Sixteen of these a year go into quadcopter hubs. Each takes the pull of an M3 screw through a brittle plastic sheet to the carbon tube beneath, and keeps the sheet from lifting.

Heights from the tube's top face:
- The tube has a 3.4 mm hole for the screw, and its wall is backed by solid metal.
- At some places 0.15 mm tape surrounds the spot, with a 6.8 mm opening. The part must bear on bare tube.
- The sheet's underside is at 0.15 mm. Its hole is 5.7 mm, with a 7.4 mm round seat at 2.55 mm.
- The sheet's top may be as high as 3.45 mm. Whatever lies on the bush, a metal plate or a 5.6 mm screw head, must not touch it.
- Screw pull: 0.85 kN.

The screw's pull needs a solid path past the sheet, and the sheet needs only a light stop. A flanged sleeve does both. It is turned from 6061-T6 bar, with shank, shoulder and bore in one chucking, since the shoulder's height matters.

The shank is 5.5 mm across. It passes the sheet's hole with 0.1 mm to spare all round and stands inside the tape's opening. The bore is 3.2 mm, close on the screw. With 0.1 mm edge breaks, the foot bears on the tube between 3.4 and 5.3 mm diameter: 13 mm², so 0.85 kN gives 65 MPa on the backed wall.

The shoulder is 2.55 mm up, level with the sheet's seat, so it stops the sheet without clamping it. The flange is 7 mm across and 1 mm thick. That makes the bush 3.55 mm long and leaves 0.1 mm above the thickest sheet.

CAD program (CadQuery, mm):

```python
"""Cross bush."""

import cadquery as cq

ARM_W = 10
TAPE_T = 0.15
BUSH_D, BUSH_EDGE = 5.5, 0.1
FLANGE_D, FLANGE_T = 7, 1  # stands above the thickest sheet (3.3), so that the hub plate clears it
SEAT_T = 2.4  # acrylic left under a flange, measured from the underside whatever the sheet's thickness
DECK_T = 1.6
DECK_SPACER_L = 3
FOOT_H = 10
CLOSE_HOLE = 3.2  # close clearance for M3
Z_DECK = FOOT_H
Z_BELOW_ARM = Z_DECK + DECK_T + DECK_SPACER_L
Z_ABOVE_ARM = Z_BELOW_ARM + ARM_W
Z_CROSS = Z_ABOVE_ARM + TAPE_T
Z_UPPER_HUB = Z_CROSS + SEAT_T + FLANGE_T
BUSH_L = Z_UPPER_HUB - Z_ABOVE_ARM


def half_section(points):
    """A sketch of (radius, height) corners, to revolve about Z."""
    return cq.Workplane("XZ").polyline(points).close()


# One in each of the cross's eight holes takes the screw's pull to the bare arm; its flange only keeps the acrylic down
bore, shank, flange, seat = CLOSE_HOLE / 2, BUSH_D / 2, FLANGE_D / 2, BUSH_L - FLANGE_T
bush = (
    half_section([(bore, 0), (shank, 0), (shank, seat), (flange, seat), (flange, BUSH_L), (bore, BUSH_L)])
    .revolve(360, (0, 0, 0), (0, 1, 0))
    .faces("<Z or >Z")
    .edges("%CIRCLE")
    .chamfer(BUSH_EDGE)
)

result = bush
```
